Please design the coil former for a small 24 V holding brake. It lies in a ring-shaped pocket in an iron body, between radius 16.5 and 25, 12 mm deep. Z = 0 is the pocket's floor. An armature moves just above the mouth, so nothing may pass Z = 12, including the resin poured over the wire ends.

The former holds 1,300 turns of 0.19 mm enamelled wire. Both ends go to a two-pin JST PH socket. Its pins are 0.6 mm thick and stand at X = 26.6, Y = 4.75 and 6.75; its body, 5.9 mm wide and 4.8 high, hangs toward the floor from Z = 10.1, with its mouth at X = 33.6. The pocket's outer wall is open there for 20.6 mm, centred on the X axis.

The coil reaches about 100 °C. Yearly need: 20,000.

Every tenth of a millimetre of plastic costs copper, so the walls are as thin as I dare to mould: 1 mm for the tube, 0.9 for the cheeks. Glass-filled PBT flows into that, insulates, and stands 100 °C.

The former is 11 mm high, which leaves 1 mm under the mouth for resin. Its room for wire is 6.9 mm deep and about 9 wide, some 62 mm². The copper needs 1,300 × 0.0284 = 37 mm², a fill of 59 %.

The upper cheek has a slot 1 mm wide, through which both wire ends come up. A lug on the same cheek reaches out to X = 32 through the opening and carries the socket beneath it, with two 1 mm holes for the pins.

Two mould halves form the bore, which opens by 0.05 mm in radius toward each end. Two slides form the winding room, whose cheeks lean slightly to let them out.

The part in CadQuery (millimetres):

```python
"""Brake bobbin. The upper cheek has a slot for the wire's ends, and a lug for their socket that reaches out through the opening in the pocket's outer wall."""

import cadquery as cq

COIL_ROOM_R0 = 16.5
COIL_ROOM_R1 = 25
BOBBIN_T = 0.9
BOBBIN_TUBE_T = 1
BOBBIN_L = 11
BOBBIN_PLAY = 0.2
TERMINAL_Y = 5.75
TERMINAL_W = 6.5
TERMINAL_END = 32
TERMINAL_HOLE_D = 1
WIRE_SLOT_W = 1
BRAKE_PIN_X = 26.6
BRAKE_PITCH = 2

BOBBIN_R0, BOBBIN_R1, CHEEK_TAPER = COIL_ROOM_R0 + BOBBIN_PLAY, COIL_ROOM_R1 - 2 * BOBBIN_PLAY, 0.15
WINDING = [
    (BOBBIN_R1, BOBBIN_T),
    (BOBBIN_R0 + BOBBIN_TUBE_T, BOBBIN_T + CHEEK_TAPER),
    (BOBBIN_R0 + BOBBIN_TUBE_T, BOBBIN_L - BOBBIN_T - CHEEK_TAPER),
    (BOBBIN_R1, BOBBIN_L - BOBBIN_T),
]
BRAKE_PINS = [(BRAKE_PIN_X, TERMINAL_Y + side * BRAKE_PITCH / 2) for side in (1, -1)]

cheek = BOBBIN_L - BOBBIN_T

bobbin = (
    cq.Workplane("XZ")
    .polyline([
        (BOBBIN_R0 + 0.05, 0),
        (BOBBIN_R1, 0),
        *WINDING,
        (BOBBIN_R1, BOBBIN_L),
        (BOBBIN_R0 + 0.05, BOBBIN_L),
        (BOBBIN_R0, BOBBIN_L / 2),
    ])
    .close()
    .revolve(360, (0, 0, 0), (0, 1, 0))
)

terminal = (
    cq.Workplane("XY", origin=(BOBBIN_R1 - 3, TERMINAL_Y, cheek))
    .box(TERMINAL_END - (BOBBIN_R1 - 3), TERMINAL_W, BOBBIN_T, centered=(False, True, False))
    .edges("|Z and >X")
    .fillet(1)
)

pin_holes = (
    cq.Workplane("XY", origin=(0, 0, cheek))
    .pushPoints(BRAKE_PINS)
    .circle(TERMINAL_HOLE_D / 2)
    .extrude(BOBBIN_T)
)

slot_r0, slot_r1 = BOBBIN_R0 + BOBBIN_TUBE_T + 0.3, BOBBIN_R1 + 1
wire_slot = (
    cq.Workplane("XY", origin=(slot_r0, 0, BOBBIN_L - 2 * BOBBIN_T))
    .box(slot_r1 - slot_r0, WIRE_SLOT_W, 2 * BOBBIN_T, centered=(False, True, False))
)

result = bobbin.union(terminal).cut(pin_holes).cut(wire_slot)
```
